This hinged cover keeps hands off the feed tyres and the first roller of a desktop paper folder, and swings up past upright, staying there by itself, so that staff can clear jams; 1,500 are needed a year. Measured from the hinge axis, it turns on two 6 mm pins whose collars stand 341 mm apart, rests on two more 6 mm pins 49 mm ahead and 11 mm below, and has to clear 44 mm tyres centred 13.4 mm ahead and 19 mm below and a 40 mm roller centred 84 mm ahead and 20 mm below. On the tyres' axis a 12 mm round bush reaches in past the collars on each side, a 324 mm wide finger guard is welded underneath 38 mm ahead of the hinge, and a 6 mm magnet must face a switch in the near frame 56 mm ahead and 1 mm above. The top must also take a hand-feed chute, which needs a 240 × 5 mm slot across the machine 21 mm ahead, and four 12 × 3 mm slots for its tabs: two 32 mm ahead, 150 mm either side of the middle, and two 69 mm ahead, 85 mm either side.

The cover has to span 341 mm, carry the guard and be stiff enough to lift by its front edge. I fold it from 1.5 mm steel: laser, press brake, and powder coat once the guard is welded on.

Its top lies 10 mm above the hinge, which leaves 5.5 mm over the tyres. The side skirts stand 340 mm apart outside, half a millimetre from each collar. They are 18 mm deep because that puts their lower edge exactly on the rest pins.

Behind the hinge each skirt has a tail. When the cover stands open at 95° the tails meet the two bushes, so it leans back past upright and needs no stay.

The front drops in two 45° bends, which round the edge for the hand and stiffen it. The hinge holes are 6.4 mm for coated steel on a 6 mm pin, and the near skirt has a hole of the same size for the magnet, which is glued in after coating. A coat of 0.07 mm all round leaves that hole 6.26 mm wide; a 6.1 mm hole would shrink to 5.96 mm, too tight for the 6 mm magnet, and would have to be plugged while the cover is coated. The top also has one long slot and four short ones.

The model, in CadQuery:

```python
"""Top cover, closed.

x runs forward, with the hinge axis at x = -34; y = 0 is the middle and -y the near side;
z = 0 is the cover's top, 10 above the hinge axis.
HINGE, FEED and REED are (x, height above the desk), where the cover's top is at 306.
"""

from math import asin, atan2, cos, degrees, dist, pi, radians, sin, tan
import cadquery as cq


def polar(p, r, angle):
    return p[0] + r * cos(radians(angle)), p[1] + r * sin(radians(angle))


def bearing(p, q):
    return degrees(atan2(q[1] - p[1], q[0] - p[0]))


SIDES = (-1, 1)
SHEET = 1.5
INNER = 176
SLACK = 0.4
REED = (22, 297)
BUSH_D = 12
PIN_D = 6
MAGNET_D = 6  # glued in after coating
COLLAR_L = 5.5
HUNG = INNER - COLLAR_L - 0.5  # half width of what hangs on locating pins
FEED = (-20.6, 277)
HINGE = (-34, 296)
HOOD_OPEN = 95
HOOD_REAR, HOOD_FRONT, HOOD_TOP, HOOD_DEPTH = -42, 71, 306, 18
HOOD_SLOT, HOOD_TABS = (-13, 240, 5), [(x, s * y) for x, y in ((-2, 150), (35, 85)) for s in SIDES]

bend = 2 * SHEET  # outer bend radius
y, hinge = HUNG - bend, (HINGE[0], HOOD_TOP - HINGE[1])
# the tail meets the feed shaft's bush when the cover stands open
edge = HOOD_OPEN - bearing(HINGE, FEED) + degrees(asin(BUSH_D / 2 / dist(HINGE, FEED)))
tail = [(hinge[0] - 6, HOOD_DEPTH), polar(hinge, 12, edge), polar(hinge, 26, edge), (hinge[0] - 25, 9), (HOOD_REAR, 5)]

# top sheet with the bends along both sides
left, right = (-y, -bend), (y, -bend)
top = (
    cq.Workplane("YZ", origin=(HOOD_REAR, 0, 0))
    .moveTo(-HUNG, -bend)
    .threePointArc(polar(left, bend, 135), (-y, 0))
    .lineTo(y, 0)
    .threePointArc(polar(right, bend, 45), (HUNG, -bend))
    .lineTo(HUNG - SHEET, -bend)
    .threePointArc(polar(right, SHEET, 45), (y, -SHEET))
    .lineTo(-y, -SHEET)
    .threePointArc(polar(left, SHEET, 135), (SHEET - HUNG, -bend))
    .close()
    .extrude(HOOD_FRONT - HOOD_REAR)
)

# side flanges
outline = [(HOOD_REAR, bend), (HOOD_FRONT, bend), (HOOD_FRONT, HOOD_DEPTH), *tail]
side = (
    cq.Workplane("XZ", origin=(0, SHEET - HUNG, 0))
    .polyline([(x, -h) for x, h in outline])
    .close()
    .extrude(SHEET)
)

# front edge, bent down twice by 45 degrees
nose = (HOOD_FRONT, -bend)
lip = polar(nose, 12, -45)
front = (
    cq.Workplane("XZ")
    .moveTo(HOOD_FRONT, 0)
    .threePointArc(polar(nose, bend, 67.5), polar(nose, bend, 45))
    .lineTo(*polar(lip, bend, 45))
    .threePointArc(polar(lip, bend, 22.5), polar(lip, bend, 0))
    .line(0, bend * tan(pi / 8) - 8)
    .line(-SHEET, 0)
    .lineTo(*polar(lip, SHEET, 0))
    .threePointArc(polar(lip, SHEET, 22.5), polar(lip, SHEET, 45))
    .lineTo(*polar(nose, SHEET, 45))
    .threePointArc(polar(nose, SHEET, 67.5), polar(nose, SHEET, 90))
    .close()
    .extrude(y, both=True)
)

hinge_holes = (
    cq.Workplane("XZ")
    .center(HINGE[0], HINGE[1] - HOOD_TOP)
    .circle((PIN_D + SLACK) / 2)
    .extrude(250, both=True)
)
reed_hole = (
    cq.Workplane("XZ", origin=(0, -HUNG, 0))
    .center(REED[0], REED[1] - HOOD_TOP)
    .circle((MAGNET_D + SLACK) / 2)
    .extrude(5, both=True)
)
# slots for a hand-feed chute
slots = (
    cq.Workplane("XY")
    .pushPoints([(HOOD_SLOT[0], 0)])
    .slot2D(*HOOD_SLOT[1:], 90)
    .pushPoints(HOOD_TABS)
    .slot2D(12, 3)
    .extrude(-SHEET)
)

cover = (
    top.union(side)
    .union(side.mirror("XZ"))
    .union(front)
    .cut(hinge_holes)
    .cut(reed_hole)
    .cut(slots)
)

result = cover
```
